A locknut on a ball screw has to clamp a pair of bearings that lie deep behind another ring. This part carries the clamping force between them and turns with the screw.
- Shaft: 10 mm diameter.
- Bearing's inner ring: 13.8 mm outside at its face; only this ring may be touched.
- Around the part stands a fixed threaded ring, bore 18.5 mm, reaching 9.5 mm out from the bearing's face. The locknut must seat no nearer than that ring's outer end, so that a socket can reach it.
- Locknut face: 15.6 mm across.
- Screw thrust up to 0.9 kN, on top of the clamping force, at 3,000 rpm.
- The end faces must not tilt the bearing.
- 1,500 a year.

What matters here is two parallel faces; the rest is a plain sleeve. It is turned and bored from C45 bar and then ground on both ends, because any wedge would bend the shaft when the locknut is tightened.

The length is 9.5 mm, the least that brings the locknut out to the end of the fixed ring. The outside is 13.6 mm, just inside the inner ring's 13.8 mm, so the sleeve cannot touch the balls' cage or the outer ring. It runs 2.45 mm clear of the fixed ring.

A bore of 10.05 mm slides over the shaft without setting the sleeve's angle; the faces do that. The section is π/4 × (13.6² − 10.05²) = 66 mm², so 0.9 kN adds only 14 MPa. Chamfers of 0.2 mm keep burrs off the faces.

CAD program (CadQuery, mm):

```python
"""Spacer."""

import cadquery as cq

SPACER_D, SPACER_BORE, SPACER_L, SPACER_EDGE = 13.6, 10.05, 9.5, 0.2


spacer = (
    cq.Workplane("YZ")
    .circle(SPACER_D / 2)
    .circle(SPACER_BORE / 2)
    .extrude(SPACER_L)
    .faces("<X or >X")
    .edges()
    .chamfer(SPACER_EDGE)
)

result = spacer
```
